A glass plate, 10 mm thick, lies on four levelling screws in a moving table. Four of these parts keep it from shifting sideways, two on its rear edge and one on each short side.

- Seat: a round recess in the table, 41 mm across and 6 mm deep, centred on the glass's edge. It has an M4 thread 10 mm outside that edge.
- Nothing may stand above the glass, because parts are slid across it.
- The glass varies a little in size, and each part must be brought up to it before it is fixed.
- Load: glass and work weigh 29 kg. One part sees about 210 N at rated drive thrust and 620 N in a crash.
- Operators touch it daily, so no sharp edges.
- 800 a year.

The recess suggests the shape: half of a 40 mm disc, 5.8 mm thick, with its flat side along the glass. It lies 0.2 mm below the table and touches the glass over a broad edge, not at a point that could chip it. At ±0.1 mm on clamp and recess, a clamp of the recess's full 6 mm could stand 0.2 mm above the table and a glass set level with it. At 5.8 mm it is flush at worst, and at the other extreme 0.4 mm below.

The hole is 5 mm for an M4 screw, so the clamp slides 0.5 mm either way up to the glass. A 9 mm counterbore, 2.5 mm deep, sinks a button head of 2.2 mm below the surface.

At 3 kN in the screw and a friction of 0.15 it holds 450 N, twice the working load. In a crash it may slip, but only until its round back meets the recess wall: 0.5 mm from its middle position, and 1 mm if it was set fully forward to a small glass.

I mill it from 8 mm flat bar of 6061, which is softer than the glass, face it to thickness and tumble it to take off the edges. The profile is one pass of a cutter, so there is no case for tooling.

The part in CadQuery (millimetres):

```python
"""Glass clamp."""

import cadquery as cq

GLASS_CLAMP_R, GLASS_CLAMP_T, GLASS_CLAMP_SCREW = 20, 5.8, 10  # 0.2 thinner than its recess is deep, so that it never stands proud

clamp = (
    cq.Workplane("XY")
    .moveTo(GLASS_CLAMP_R, 0)
    .threePointArc((0, GLASS_CLAMP_R), (-GLASS_CLAMP_R, 0))
    .close()
    .extrude(GLASS_CLAMP_T)
    .faces(">Z")
    .workplane(origin=(0, GLASS_CLAMP_SCREW, GLASS_CLAMP_T))
    .cboreHole(5, 9, 2.5)  # lets it slide up to the glass
)

result = clamp
```
